This part carries an electric gripper across the end of a robot's arm, so that the fingers point sideways.

The datum is the centre of the tool flange's face; z points away from the robot and the fingers point along +y. The flange is 50 mm across, with four M6 threads on a 40 mm circle at 45° to the axes and a 6 mm dowel at y = 20. The gripper's back is 64 × 52 mm, stands upright at y = −22 and is centred at z = 86. It has four M6 threads at x = ±22, z = 86 ± 18.

The gripper weighs 2 kg, centred at about y = 54. It holds 3 kg at y = 135. Reckon with shocks of 3 g. The gripper's cable also needs a clip with an M5 screw beside the bracket, within 40 mm of the flange. Coolant splashes reach it. 1,200 a year.

Two faces at right angles call for an angle, so the bracket is a 70 mm slice sawn from extruded 6061-T6. Only holes are left to machine, and bare aluminium stands the coolant.

The foot is 8 mm thick and reaches from y = −42 to 28, past the flange's edge. The leg is 20 mm thick and 112 mm high, level with the top of the gripper's back. The flange screws' 10 mm heads clear the leg by 2.9 mm.

The foot is the weak place, where it passes the two screw holes next to the leg. There the shock gives 3 × 9.81 × (3 × 149 + 2 × 68) mm = 17 N m, and 56.8 × 8² / 6 = 606 mm³ of section sees 28 MPa. The alloy yields at about 275.

A reamed 6 mm hole takes the dowel, and four holes through the leg take the gripper's screws from behind. The clip's M5 thread is in the leg's side, 34 mm from the flange. The piece weighs about 0.5 kg.

The model, in OpenSCAD:

```openscad
// Tool bracket.

$fn = 96;
eps = 0.01;

CLEARANCE_M6 = 6.6;
PITCH_M5 = 0.8;

FLANGE_CIRCLE = 40;
TOOL_DOWEL = 6;
BRACKET_HALF = 35;
BRACKET_FOOT = 8;
BRACKET_BACK = -42;
BRACKET_FRONT = -22;
BRACKET_LONG = 112;
BRACKET_TOE = 28;
BRACKET = [[BRACKET_BACK, 0], [BRACKET_TOE, 0], [BRACKET_TOE, BRACKET_FOOT], [BRACKET_FRONT, BRACKET_FOOT],
           [BRACKET_FRONT, BRACKET_LONG], [BRACKET_BACK, BRACKET_LONG]];
GRIPPER_Z = 86;
GRIPPER_U = 22;
GRIPPER_V = 18;

CLIP_SCREW = 5;
CLIP_LENGTH = 10;
CLIP_TAB = 1;
CLIP_Z = 34;

// A through hole along +z, from z = 0 to the depth.
module through_hole(d, depth) {
    translate([0, 0, -eps]) cylinder(d = d, h = depth + 2 * eps);
}

// A blind tapped hole, entered at z = 0 and sunk along -z.
module tapped(size, pitch, depth) {
    // The drill that goes before a tap: diameter and depth.
    d = size - pitch;
    drilled = depth + 2 * pitch;
    point = d / 2 * tan(20);
    rotate_extrude()
        polygon([[0, eps], [size / 2, eps], [size / 2, -depth], [d / 2, -depth],
                 [d / 2, -drilled], [0, -drilled - point]]);
}

difference() {
    rotate([90, 0, 90])
        linear_extrude(2 * BRACKET_HALF, center = true)
            polygon(BRACKET);

    // Tool screws
    for (angle = [45 : 90 : 315])
        rotate([0, 0, angle])
            translate([FLANGE_CIRCLE / 2, 0, 0])
                through_hole(CLEARANCE_M6, BRACKET_FOOT);

    // Tool dowel
    translate([0, FLANGE_CIRCLE / 2, 0])
        through_hole(TOOL_DOWEL, BRACKET_FOOT);

    // Gripper screws
    for (u = [-GRIPPER_U, GRIPPER_U], v = [-GRIPPER_V, GRIPPER_V])
        translate([u, BRACKET_BACK, GRIPPER_Z + v])
            rotate([-90, 0, 0])
                through_hole(CLEARANCE_M6, BRACKET_FRONT - BRACKET_BACK);

    // Cable clip
    translate([BRACKET_HALF, (BRACKET_BACK + BRACKET_FRONT) / 2, CLIP_Z])
        rotate([0, 90, 0])
            tapped(CLIP_SCREW, PITCH_M5, ceil(CLIP_LENGTH - CLIP_TAB + 1.5 * PITCH_M5));
}
```
